The outer side of a toy robot's left upper arm ends in a flat oval face with an opening, which a raised cover must close.

Datum: the oval's centre on that face.
- The oval is 34.4 mm along the arm and 26.4 mm across.
- The opening is 16.9 mm along at its corners, 17.4 mm at the seam, and 19.5 mm across, with 5.15 mm corners, through a 1.9 mm wall. The arm's seam runs lengthwise through its middle.
- At each side of the arm a notch runs from 3.7 mm above the centre to 6.9 mm below it, and 3.5 mm deep; it breaks through into the opening. The cover must fill both.
- It may stand out 8 mm.
- It is fitted from outside after the arm is closed, and a child must not be able to prise it off.
- Indoor use, 100,000 a year.

A flat lid would offer its edge to a fingernail, so the cover is a hollow ABS dome with a 1.5 mm roof and sides of about 1.9 mm. It covers the whole oval and rises 5.4 mm. A tab on each side fills its notch. The tabs stand about 1 mm proud of the arm's sides, so a fingernail can still catch their edges, and the glue must hold against that.

The hold comes from a skirt inside the dome, 16.6 × 19.2 mm with walls of about 1.2 mm. It enters the opening with 0.15 mm of play at the corners, up to 0.4 mm at the seam, and reaches 2.1 mm below the face, just past the wall. Glue on the skirt fixes the cap; it must be a kind that fills a 0.4 mm gap. The notches leave about 41 mm of the skirt's 63 mm girth to glue, so 41 × 1.9 = 78 mm². A straight pull of 90 N puts 90 / 78 = 1.2 MPa on it, and a sound bond on ABS holds 5 MPa or more. But 90 N at one tab's edge, 15 mm from the seam, also tilts the cap, and the dome's far rim stands just clear of the face and doesn't prop it. The skirt's glue has a second moment of about 2600 mm⁴ about the seam and reaches 9.6 mm from it, so its near edge bears 1.2 + 90 × 15 × 9.6 / 2600 = 6.2 MPa, which is too much. So glue the tabs into their notches as well. That adds about 15 mm² at each side, 14 mm from the seam, and makes 108 mm² and 2600 + 2 × 15 × 14² = 8500 mm⁴. The worst spot then bears 90 / 108 + 90 × 15 × 14 / 8500 = 3.1 MPa. The skirt also bridges the arm's seam and keeps both halves in line. Its root is rounded on both sides, because prying bends it there: by 0.8 mm inside all round, and outside along the straight upper and lower sides. At the corners and toward the tabs the skirt runs into the dome's sloping wall, which would bury that rounding and leave a sharp corner, so there a rounding of 0.4 mm fills the corner between skirt and wall.

The raised oval rim, 0.7 mm high, the groove round the upper end and the two short side slots are decoration. All of it draws along one axis.

CAD program (CadQuery, mm):

```python
"""Shoulder cap. The origin is the oval's centre on the arm's face; z points out of the arm, and x down along it."""

import math
import cadquery as cq

ARM_WALL = 1.9
THIN = 1.5
RIB_DRAFT = 0.6
ROOT = 0.8  # radius of the inside corners between walls
CAP_SIZE = (17.2, 13.2)
SHOULDER_CAP = [(0.05, 1, 1), (2.9, 0.91, 0.92), (5.4, 0.72, 0.76)]  # a height, and the share of the oval that is left there
CAP_TAB = [(-3.5, 4), (-3.6, 0), (-2.4, -3.4), (5.2, -3.4), (6.8, 0), (6.7, 4)]
CAP_DISH, CAP_GROOVE = (11.2, 8.9), (0.89, 0.925)  # half sizes of the oval rim; the shares of the oval between which the groove runs
TANK_HALF = (8.3, 9.6)
TANK_R = 5


def block(x0, y0, z0, x1, y1, z1):
    return cq.Workplane("XY", origin=(x0, y0, z0)).box(x1 - x0, y1 - y0, z1 - z0, centered=False)


def tank_prism(grow, start, end, angle=0.0):
    """The tank's outline, drawn from start up to end; it narrows by the draft angle, or widens if this is negative."""
    x, y = TANK_HALF
    outline = cq.Sketch().rect(2 * (x + grow), 2 * (y + grow)).vertices().fillet(TANK_R + grow)
    return cq.Workplane("XY", origin=(0, 0, start)).placeSketch(outline).extrude(end - start, taper=angle)


def oval_dome(rows, wall=0.0):
    """A dome on the cap's oval: each row is a height and the share of the oval that is left there."""
    a, b = CAP_SIZE
    wires = []
    for k, (z, f, g) in enumerate(rows):
        height = z - wall * k / (len(rows) - 1) - (0.3 if wall and k == 0 else 0)
        edge = cq.Edge.makeEllipse(a * f - wall * 1.3, b * g - wall * 1.3, cq.Vector(0, 0, height))
        wires.append(cq.Wire.assembleEdges([edge]))
    return cq.Workplane(obj=cq.Solid.makeLoft(wires))


SKIRT_END = -ARM_WALL - 0.2
TAB_OUTSIDE, TAB_INSIDE = [(-3.6, 1.12, 1.19), (0.5, 1.03, 1.06)], [(-3.7, 1, 1.04), (0.06, 0.9, 0.87)]


def cap_shell(rows, tab_top, skirt):
    """A hollow dome with a tab at each side, and a skirt that enters the window in the upper arm."""
    tabs = (
        cq.Workplane("XZ", origin=(0, 20, 0))
        .polyline(CAP_TAB)
        .close()
        .extrude(12)
        .mirror("XZ", union=True)
        .intersect(oval_dome(TAB_OUTSIDE + [tab_top]))
    )
    room = oval_dome(rows, THIN / 2).union(block(-20, -20, -5, 20, 20, 0.1))
    return (
        oval_dome(rows)
        .union(tabs)
        .cut(oval_dome(TAB_INSIDE))
        .cut(oval_dome(rows, THIN))
        .union(skirt.intersect(room))
    )


def skirt_rounding():
    """The rounding between the skirt's outside and the dome's sloping wall, at each side. It starts 0.05 inside both, so that it joins them cleanly."""
    room = (
        oval_dome(SHOULDER_CAP, THIN - 0.05)
        .cut(tank_prism(-0.05, SKIRT_END, 6, -RIB_DRAFT))
        .cut(block(-20, -20, -5, 20, 5.5, 6))
        .edges()
        .filter(lambda e: min(e.startPoint().z, e.endPoint().z) > 1)
        .fillet(ROOT / 2)
    )
    return block(-20, 5.6, 0.5, 20, 14, 5).cut(room).mirror("XZ", union=True)


def make_shoulder_cap():
    top, (a, b), (inner, outer) = SHOULDER_CAP[-1][0], CAP_DISH, CAP_GROOVE
    roof = top - THIN

    # rounded at its root on both sides
    spread = (roof - SKIRT_END) * math.tan(math.radians(RIB_DRAFT))
    x, y = (half + spread + ROOT / 2 for half in TANK_HALF)
    skirt = (
        tank_prism(0, SKIRT_END, roof, -RIB_DRAFT)
        .union(tank_prism(spread + ROOT + 0.05, roof, roof + 1))
        .edges(cq.selectors.BoxSelector((-x, -y, roof - 0.1), (x, y, roof + 0.1), boundingbox=True))
        .fillet(ROOT)
        .union(skirt_rounding())  # cap_shell trims it to the dome
        .cut(tank_prism(-1.2, SKIRT_END, roof, RIB_DRAFT).faces(">Z").edges().fillet(ROOT))
    )

    rim = cq.Workplane("XY", origin=(0, 0, top)).ellipse(a, b).ellipse(a - 1.4, b - 1.4).extrude(0.7)
    groove = (
        cq.Workplane("XY", origin=(0, 0, 2.3))
        .ellipse(*(outer * size for size in CAP_SIZE))
        .ellipse(*(inner * size for size in CAP_SIZE))
        .extrude(3)
        .intersect(block(-20, -20, 2, -6, 20, 6))
    )
    notches = (
        cq.Workplane("XY", origin=(0, 0, 1.6))
        .pushPoints([(1.6, 12.85), (1.6, -12.85)])
        .rect(5.6, 0.5)
        .extrude(top - 1.6)
    )
    return cap_shell(SHOULDER_CAP, (3.9, 0.89, 0.92), skirt).union(rim).cut(groove).cut(notches)


result = make_shoulder_cap()
```
